A microscope's strongest objective has one small moulded lens, which is sharp only near its middle. This part holds the lens down and blocks the outer light.

- Datum: the flat top of the lens's rim.
- Lens: 4.6 mm across. Its dome is 2.26 mm across and stands 0.54 mm above the datum; it must not be touched.
- Pocket in the barrel: 4.7 mm across, reaching 1.2 mm above the datum. Above it the barrel is about 10 mm wide and free.
- Optically, the specimen lies 3.0 mm below the top of the dome, and the aperture should be 0.16 to 0.17. Behind the lens the light runs almost parallel.
- Bonded in place; no load in use.
- Stray light must not reflect.
- 50,000 a year.

Retainer and light stop share one tiny cap, moulded in black ABS so that it absorbs the stray light.

The aperture sets the hole: 0.5 mm / 3.0 mm = 0.167, so it is 1.0 mm across. As the light behind the lens is nearly parallel, the hole can sit above the dome and keep this size.

The outside is 4.6 mm, which leaves 0.1 mm in the pocket and centres the hole on the lens. The foot is a ring that presses only on the flat rim. Its bore is 2.46 mm, 0.1 mm clear all round the dome, and 1.2 mm deep, so the top of the dome stays about 0.66 mm below the hole.

The end wall is 0.9 mm thick, which makes the cap 2.1 mm high; it stands 0.9 mm out of the pocket into the free barrel.

The mould's core forms the hollow and meets a pin from the other half under the hole.

The part in CadQuery (millimetres):

```python
"""Aperture stop. Holds the 40x lens, and lets only its middle form the image."""

import cadquery as cq

play = 0.1
stage_z = 80
slide_size = (75, 26, 1.2)
mirror_z = 160.5
index, lens_rim, lens_clear, pinhole = 1.49, 1.2, 4.6, 1
objective_lens_d = {4: 7, 10: 7, 40: 4.6}
field_stop = 45.5
specimen_z = stage_z + slide_size[2]
light_path = mirror_z - specimen_z + field_stop


def lens_curve(power):
    """Clear diameter and radius of an objective's lens."""
    radius = (index - 1) * light_path * power / (power + 1) ** 2
    return min(lens_clear, 1.55 * radius), radius


r, bore, top = objective_lens_d[40] / 2, lens_curve(40)[0] / 2 + play, lens_rim + 0.9
stop = (
    cq.Workplane("XZ")
    .polyline([(bore, 0), (r, 0), (r, top), (pinhole / 2, top), (pinhole / 2, lens_rim), (bore, lens_rim)])
    .close()
    .revolve(360, (0, 0, 0), (0, 1, 0))
)

result = stop
```
